An action camera is held in its cradle from above by one removable part. Design it. Positions are from the middle of the cradle, x across and y toward the camera's tail.

- Four rods, 5 mm across with M3 threads inside, stand at (±44, ±7). Their ends lie 1 mm below this part's underside when it first rests on the camera.
- Two guide blocks, 8 x 31 mm, hang below it at x = ±44. Their screws, 2.2 mm, are at y = ±12.5.
- A rubber saddle, 46 x 30 mm, lies between it and the camera, with two 4 mm studs at (±8, 0).
- A round key on the camera, 9 mm across at (0, 7), ends 0.5 mm below the underside.
- It must keep pressing on the 150 g camera through 5 g landings, and the grip must not depend on how hard a customer tightens the screws.
- Outdoors; 3,000 a year.

The rods end 1 mm low, and that gap can set the grip. If this part is a leaf spring, the screws bow it until it seats on the rods, and further tightening adds nothing. I expect about 55 N on the camera, to be tested, against 7.4 N from the camera at 5 g.

Phenolic laminate, 2 mm thick and routed from sheet, bends this far and springs back. The plate is 96 x 36 mm, which covers the guide blocks. A slot of 24 x 7 mm on each side reduces the bending width from 36 to 29 mm, so the spring is softer and lighter.

A 10 mm hole stands over the camera's key. Without it the plate, drawn down by up to 1 mm, could rest on the key instead of the rubber. Two 4.1 mm holes take the saddle's studs. The rod holes are 3.2 mm and the block holes 2.4.

The part in OpenSCAD (millimetres):

```openscad
// Clamp plate. It bows like a leaf spring, so that the saddle stays pressed on with about 55 N once its screws are tight.
//
// The cradle's middle lies at x = 0, y = CRADLE_Y; the plate's underside is z = 0.

$fn = 96;

CLEAR_M3 = 3.2;
CLEAR_TAPPING = 2.4;
THIN = 2;
CRADLE_Y = -203;
ROD_X = 44;
ROD_PITCH = 14;
CLAMP_X = 48;
CLAMP_W = 36;
BLOCK_SCREWS = 25;
SADDLE_STUDS = [[8, 0], [-8, 0]];
SADDLE_STUD = 4;
KEY_YS = [-232, -196];
KEY_D = 9;

function four(x, y) = [[x, y], [-x, y], [-x, -y], [x, -y]];

RODS = four(ROD_X, ROD_PITCH / 2);
BLOCK_HOLES = four(ROD_X, BLOCK_SCREWS / 2);

module oblong(w, h, r) {
    offset(r = r)
        square([w - 2 * r, h - 2 * r], center = true);
}

module slot(length, w) {
    hull()
        for (x = [-1, 1] * (length - w) / 2)
            translate([x, 0])
                circle(d = w);
}

// Round holes.
module holes(d, places) {
    for (p = places)
        translate(p)
            circle(d = d);
}

module cradle_plate(half, width, slot_w, slot_ys) {
    translate([0, CRADLE_Y])
        difference() {
            oblong(2 * half, width, 2);
            for (x = [-26, 26], y = slot_ys)
                translate([x, y])
                    slot(24, slot_w);
            holes(CLEAR_M3, RODS);
            holes(CLEAR_TAPPING, BLOCK_HOLES);
            holes(SADDLE_STUD + 0.1, SADDLE_STUDS);
        }
}

linear_extrude(THIN)
    difference() {
        cradle_plate(CLAMP_X, CLAMP_W, 7, [0]);
        holes(KEY_D + 1, [[0, KEY_YS[1]]]);
    }
```
